- Guides 38 mm balls, dropped in by hand, from a toy's roof tray into the feed tube of its launcher.
- Datum: centre of the tray's 52.4 mm hole, on the upper face of the tray floor; x forward, z up, mm.
- Feed tube: 43 bore, mouth centred at z −43.4 straight below, leaning back 25° from the vertical. It stands on rubber and moves a little at each throw.
- Fixing: two 2.9 mm screws at x 8.4, y ±29.4, which pass through the tray floor into the body.
- Neighbours: a treat hopper's wall 30.6 behind the centre; a circuit board's edge 27 ahead, about 19 below the floor. A magnet's boss, 8.7 across, rises 2 from the floor at x 20.4, y 25. The closed lid's two bosses, 10.2 across, end 2.3 above the floor at x 20.4, y 25 and x 16.4, y −24.
- Balls may be wet. A hand may press on the rim.
- One per toy: 10,000 a year.

A hand drops the ball roughly on centre, so the mouth is 48 mm wide and narrows to about 43 mm, the tube's own bore. This slope of about 3 degrees a side also lets the mould's core out upward. ABS with a 2 mm wall suffices for 14 g balls.

The foot is cut at the tube's angle and stops about 1.5 mm short of it. The funnel is fixed to the roof and the tube moves on rubber, so contact would pass the shake on. A ball of 38 mm cannot catch in so small a gap. The slanting cut makes the foot's opening 48 mm long fore and aft, so it stands outside the tube's bore by 3.7 mm in front and 1.1 mm behind. The ball still slides in over the tube's rim, but water from a wet one can drip outside the tube from the foot's low rear edge, so nothing that water harms may lie open below it.

A flange 55 mm across and 2 mm thick rests on the tray round the hole and takes the hand's push. It clears the hopper by about 3 mm, the boss on the floor by 0.4 mm, and the lid's bosses by 0.3 mm in height, so it can grow neither wider there nor thicker. A narrow bar across it carries the two screw holes, and the same screws hold the roof down, which saves a pair.

The part in CadQuery (millimetres):

```python
"""Ball funnel, drawn in the toy's own frame, x forward and z up.
The brief's datum lies at (FUNNEL_X, 0, FUNNEL_SEAT), about (9.6, 0, 204.4)."""

import math
import cadquery as cq

WALL, THIN = 2.4, 2.0
CLEAR_D = 3.2
ARCH = [(-135, 217, 59, 23, 69), (-66, 219, 59, 21, 68), (-6, 222, 48, 21, 59), (66, 212, 18, 22, 62),
        (111, 216, 43, 23, 57), (111, 173, 55, 31, 71), (150, 95, 65, 1, 66), (148, 38, 65, 3, 66)]
CROWN_R = 520  # side-to-side radius of the band that ARCH draws along the toy's back and face; the launcher is placed from its surface
MUZZLE_Z = 148
TOP_LUGS = [(-78, 41.5), (18, 29.4)]
TOP_LUG_Z = 193
LUG_H = 9
TRAY_Z = TOP_LUG_Z + LUG_H
BARREL_D = 43
ELEVATION = 25
MUZZLE_U = 52
BREECH_U = -46
FEED_V = 60
FUNNEL_MOUTH, FUNNEL_FLANGE = 48, 55
LEFT = cq.Vector(0, 1, 0)


def blend(rows, t):
    """The row at t, from 0 to 1, of a Bezier curve with these control rows."""
    while len(rows) > 1:
        rows = [[a + (b - a) * t for a, b in zip(p, q)] for p, q in zip(rows, rows[1:])]
    return rows[0]


def station(t):
    """The plane across the arch at t (x to the left, y outward, origin level with the band's edges), and its row's last three values, of which the first is the band's half width."""
    x, z, *widths = blend(ARCH, t)
    dx, dz = blend([(q[0] - p[0], q[1] - p[1]) for p, q in zip(ARCH, ARCH[1:])], t)
    return cq.Plane((x, 0, z), LEFT, (dx, 0, dz)), *widths


def crown(y, half):
    return (half**2 - y**2) / (2 * CROWN_R)


def ridge(t):
    plane, half, *_ = station(t)
    return plane.toWorldCoords((0, crown(0, half), 0))


def along(z):
    """The t at which the band's middle line reaches this height."""
    low, high = 0.0, 1.0
    for _ in range(30):
        t = (low + high) / 2
        low, high = (t, high) if ridge(t).z > z else (low, t)
    return t


BARREL_WAY = cq.Vector(math.cos(math.radians(ELEVATION)), 0, math.sin(math.radians(ELEVATION)))
MUZZLE = ridge(along(MUZZLE_Z))
BARREL = cq.Plane(MUZZLE - BARREL_WAY * MUZZLE_U, BARREL_WAY, BARREL_WAY.cross(LEFT))
FUNNEL_X = BARREL.toWorldCoords((BREECH_U, 0, FEED_V)).x
FUNNEL_SEAT = TRAY_Z + WALL
FUNNEL_FOOT = cq.Plane(BARREL.toWorldCoords((0, 0, FEED_V + 1.5)), BARREL.xDir, BARREL.zDir)


def funnel_body(inset, past=0.0):
    low = FUNNEL_FOOT.origin.z - 45
    return cq.Workplane(obj=cq.Solid.makeCone(
        BARREL_D / 2 - 1.2 + THIN - inset, FUNNEL_MOUTH / 2 + THIN - inset, FUNNEL_SEAT + THIN + past - low,
        cq.Vector(FUNNEL_X, 0, low), cq.Vector(0, 0, 1)))


x, y = TOP_LUGS[1]
flange = cq.Workplane("XY", origin=(FUNNEL_X, 0, FUNNEL_SEAT)).circle(FUNNEL_FLANGE / 2).extrude(THIN)
lugs = (
    cq.Workplane("XY", origin=(x, 0, FUNNEL_SEAT))
    .slot2D(2 * y + 5.8, 5.8, 90)
    .pushPoints([(0, -y), (0, y)])
    .circle(CLEAR_D / 2)
    .extrude(THIN)
)
funnel = (
    funnel_body(0)
    .intersect(cq.Workplane(FUNNEL_FOOT).rect(300, 300).extrude(200))
    .union(flange.union(lugs))
    .cut(funnel_body(THIN, 0.1))
)

result = funnel
```
